Under the sheet-steel hood of a control cabinet, one part joins the middle of the roof to the floor tray. It keeps the roof from sagging and holds the hood down.

- The tray's top face and the roof's underside are 232.2 mm apart and parallel.
- Both have a 6.6 mm hole on the same vertical axis. The tray is 4.76 mm thick, the roof 1.9 mm; M6 × 16 button-head screws come from outside.
- Electrical units leave a free radius of 50 mm round the axis, and cables pass close by.
- A fitter may lean on the roof: 1 kN downward.
- The roof is welded to the hood's sides and comes off with them for service, so the part must stay fast to the tray and not spin while the upper screw is turned.
- 40 a year, indoors.

The fitter's 1 kN is a small load over this length, so I choose the section for handling. Hexagon bar 17 mm across flats gives a spanner a grip anywhere along it while the tray screw is tightened, and it needs no milling. With the hood on, no spanner reaches the post, so the tray screw must hold it. That screw goes in with thread locker and is tightened to 8 N m before the tray is set into the base. It then pulls with about 6.7 kN, and at a friction of 0.15 and a mean radius of 6.5 mm the post's end grips the tray with about 6.5 N m. The roof screw is tightened to only 4 N m and goes in dry, since with thread locker it could take more than that grip to undo and turn the post off the tray screw. In 6061-T6 the post buckles at about 46 kN, taken as pinned, by Johnson's formula, since it is too stout for Euler's.

It is sawn to 232.2 mm, the full gap, so the roof rests on it without being pushed up or pulled down.

Each end is tapped M6, 16 mm deep, with the core hole running 3 mm further for the tap. Through the tray a 16 mm screw engages 11 mm, and through the thinner roof 14 mm, so neither reaches the bottom of its thread. Both ends are alike and the post can go in either way up.

The part in OpenSCAD (millimetres):

```openscad
// Roof post.

$fn = 96;

BASE_H = 40;
TRAY_T = 4.76;
MOUNT_H = 15;
RIVET_NUT_HEAD = 0.6;
TRAY_TOP = BASE_H + RIVET_NUT_HEAD + MOUNT_H + TRAY_T;
PANEL_T = 1.52;
PANEL_H = 176;
SHOULDER_L = 78;
SHOULDER_ANGLE = 45;
ROOF_Z = TRAY_TOP + PANEL_H + PANEL_T * sin(SHOULDER_ANGLE) + SHOULDER_L * cos(SHOULDER_ANGLE);
POST_AF = 17;
POST_THREAD = 16;
PITCH = [[3, 0.5], [4, 0.7], [5, 0.8], [6, 1], [8, 1.25], [10, 1.5], [16, 2]];
eps = 0.01;

// A round hole, up from the origin.
module bore(d, depth) {
    translate([0, 0, -eps])
        cylinder(d = d, h = depth + eps);
}

// How deep a blind thread of that length is drilled.
function blind_depth(d, depth) = depth + 3 * lookup(d, PITCH);

// A blind thread, with its core hole running on.
module tapped(d, depth) {
    bore(d, depth);
    bore(round(10 * (d - lookup(d, PITCH))) / 10, blind_depth(d, depth));
}

POST_L = ROOF_Z - TRAY_TOP;

difference() {
    cylinder(r = POST_AF / 2 / cos(30), h = POST_L, $fn = 6);
    tapped(6, POST_THREAD);
    translate([0, 0, POST_L])
        rotate([180, 0, 0])
            tapped(6, POST_THREAD);
}
```
